Three nested springs in a robot's balancer press on this part, and a 40 mm rod pulls it against them. The springs have inside diameters of 190, 146 and 110 mm; the largest is 236 outside. Call the largest spring's seat zero, with the springs in front: the other two sit at 5 and 10 mm. At full stroke they press with 17, 10 and 6.5 kN.

The rod comes from the front. Its end face lies at 27 mm and has an M20 thread. All this moves in a rough iron bore of 246 mm that it must never touch; the rod is guided elsewhere. The bore's closed end comes to 18 mm behind zero. Each of the 400 robots a year has one.

Everything here is round and stepped, so it is turned from a sawn blank of C45.

A disc of 236 mm, 13 thick, carries the largest spring and stays 5 mm off the bore. In front of it rise three spigots of 188, 144 and 108 mm. Each centres one spring with 2 mm of play, and each top is the next spring's seat, so the springs can't rub on one another. The disc grows thicker toward the middle, as its bending does: at the foot of the last spigot it is 23 mm thick and sees about 41 MPa.

The rod sits 8 mm deep in a 40.2 mm socket, which centres it. An M20 screw from behind holds it; 33.5 kN on its 245 mm² are 137 MPa. The piston's back is only 5 mm from the closed end, so the screw's head is sunk in a 33 mm counterbore, 21 deep. 19 mm of steel remain under it.

CAD program (build123d, mm):

```python
"""Balancer piston. Its back lies at z = 0, and the largest spring's seat, the brief's zero, at z = 13; the springs stand toward +z."""

import math
from collections import namedtuple
from build123d import *

LEAD_IN = 1
PITCH = {3: 0.5, 4: 0.7, 5: 0.8, 6: 1, 8: 1.25, 10: 1.5, 12: 1.75, 16: 2, 20: 2.5, 24: 3}
TAP_DRILL = {3: 2.5, 4: 3.3, 5: 4.2, 6: 5, 8: 6.8, 10: 8.5, 12: 10.2, 16: 14, 20: 17.5, 24: 21}
CLEARANCE = {3: 3.4, 4: 4.5, 5: 5.5, 6: 6.6, 8: 9, 10: 11, 12: 13.5, 16: 17.5, 20: 22}
SINK = {5: 10, 6: 11, 8: 14, 10: 18, 12: 20, 16: 26, 20: 33}
O_GROOVE = 5
PISTON = 13
SPRING_STEP = 5
BALANCER_ROD = 40
Spring = namedtuple("Spring", "wire outer coils free step")
OUTER_SPRING, MIDDLE_SPRING, INNER_SPRING = Spring(23, 236, 7, 660, 0), Spring(18, 182, 9, 635, SPRING_STEP), Spring(14, 138, 11.5, 600, 2 * SPRING_STEP)
SPRINGS = {"Outer spring": OUTER_SPRING, "Middle spring": MIDDLE_SPRING, "Inner spring": INNER_SPRING}
Round = namedtuple("Round", "u v r")  # in an outline: a circle that it wraps


def outline(plane, spots, inset=0):
    """A closed sketch of lines and tangent arcs. Each spot is a corner (u, v, radius) or a Round."""
    if sum(a[0] * b[1] - a[1] * b[0] for a, b in zip(spots, [*spots[1:], spots[0]])) < 0:
        spots = spots[::-1]

    def headings(circles):
        return [math.atan2(v1 - v0, u1 - u0) - math.asin((r1 - r0) / math.hypot(u1 - u0, v1 - v0))
                for (u0, v0, r0), (u1, v1, r1) in zip(circles, [*circles[1:], circles[0]])]

    def touch(circle, heading):
        return circle[0] + circle[2] * math.sin(heading), circle[1] - circle[2] * math.cos(heading)

    ways, circles = headings([spot if isinstance(spot, Round) else (*spot[:2], 0) for spot in spots]), []
    for k, spot in enumerate(spots):
        if not isinstance(spot, Round):
            bend = (ways[k] - ways[k - 1] + math.pi) % math.tau - math.pi
            radius, middle = math.copysign(spot[2], bend), ways[k - 1] + bend / 2
            spot = (spot[0] - radius * math.sin(middle) / math.cos(bend / 2), spot[1] + radius * math.cos(middle) / math.cos(bend / 2), radius)
        circles.append((spot[0], spot[1], spot[2] - inset))
    with BuildSketch(plane) as sketch:
        with BuildLine():
            for k, circle in enumerate(circles):
                sweep = (ways[k] - ways[k - 1]) % math.tau - (math.tau if circle[2] < 0 else 0)
                if circle[2]:
                    ThreePointArc(*(touch(circle, ways[k - 1] + sweep * share) for share in (0, 0.5, 1)))
                Line(touch(circle, ways[k]), touch(circles[(k + 1) % len(circles)], ways[k]))
        make_face()
    return sketch.sketch


def chamfered(profile):
    """The corners (radius, z) of a turned section; a third number chamfers that corner."""
    points = []
    for before, (r, z, *size), after in zip([profile[-1], *profile], profile, [*profile[1:], profile[0]]):
        for other in (before, after) if size else ():
            share = size[0] / math.hypot(other[0] - r, other[1] - z)
            points.append((r + (other[0] - r) * share, z + (other[1] - z) * share))
        points += [] if size else [(r, z)]
    return points


def section(profile):
    """The half section of a turned piece, for a revolve about z."""
    return outline(Plane.XZ, [(r, z, 0) for r, z in chamfered(profile)])


def sleeve(bore, d, z0, z1, edge=0):
    return [(r / 2, z, edge) if edge and r else (r / 2, z) for r, z in ((bore, z0), (d, z0), (d, z1), (bore, z1))]


def cutter(cut):
    """The half section that a cut takes away."""
    r, depth = cut.d / 2, cut.depth
    if cut.kind == "groove":
        return sleeve(cut.d, cut.d + 2 * O_GROOVE, -depth, 0)
    if cut.kind == "tap":
        core, drilled = (cut.d - cut.pitch if cut.pitch else TAP_DRILL[cut.d]) / 2, depth + 3 * (cut.pitch or PITCH[cut.d])
        return [(0, 0), (r, 0), (r, -depth), (core, -depth), (core, -drilled), (0, -drilled)]
    if cut.kind == "cone":
        return [(0, 0), (r, 0), (r, -depth), (0, -depth - 0.6 * r)]
    if cut.kind == "lead":
        return [(0, 0), (r + LEAD_IN, 0), (r, -LEAD_IN), (0, -LEAD_IN)]
    if cut.kind == "seat":
        return [(0, 0), (r + LEAD_IN, 0), (r, -LEAD_IN), (r, -depth), (0, -depth)]
    return sleeve(0, cut.d, -depth, 0)


def machine(cuts):
    """Takes holes, seats and grooves out of the piece being built."""
    for cut in cuts:
        with BuildPart(mode=Mode.PRIVATE) as tool:
            revolve(section(cutter(cut)), Axis.Z)
        with Locations(*cut.places):
            add(tool.part, mode=Mode.SUBTRACT)


def turned(profile, cuts=()):
    with BuildPart() as piece:
        revolve(section(profile), Axis.Z)
        machine(cuts)
    return piece.part


PISTON_HUB = 48


def spring_steps(floor, top):
    """From the outer spring's floor inward: a spigot in each spring, whose top is the next one's floor."""
    levels = [*(floor + math.copysign(spring.step, top - floor) for spring in SPRINGS.values()), top]
    return [corner for spring, low, high in zip(SPRINGS.values(), levels, levels[1:])
            for r in [spring.outer / 2 - spring.wire - 1] for corner in ((r, low), (r, high, LEAD_IN))]


BALANCER_PISTON = [(CLEARANCE[20] / 2, 21), (SINK[20] / 2, 21), (SINK[20] / 2, 0), (OUTER_SPRING.outer / 2, 0, 2), (OUTER_SPRING.outer / 2, PISTON),
                   *spring_steps(PISTON, PISTON_HUB),
                   (BALANCER_ROD / 2 + 0.1, PISTON_HUB, LEAD_IN), (BALANCER_ROD / 2 + 0.1, PISTON_HUB - 8), (CLEARANCE[20] / 2, PISTON_HUB - 8)], []

result = turned(*BALANCER_PISTON)
```
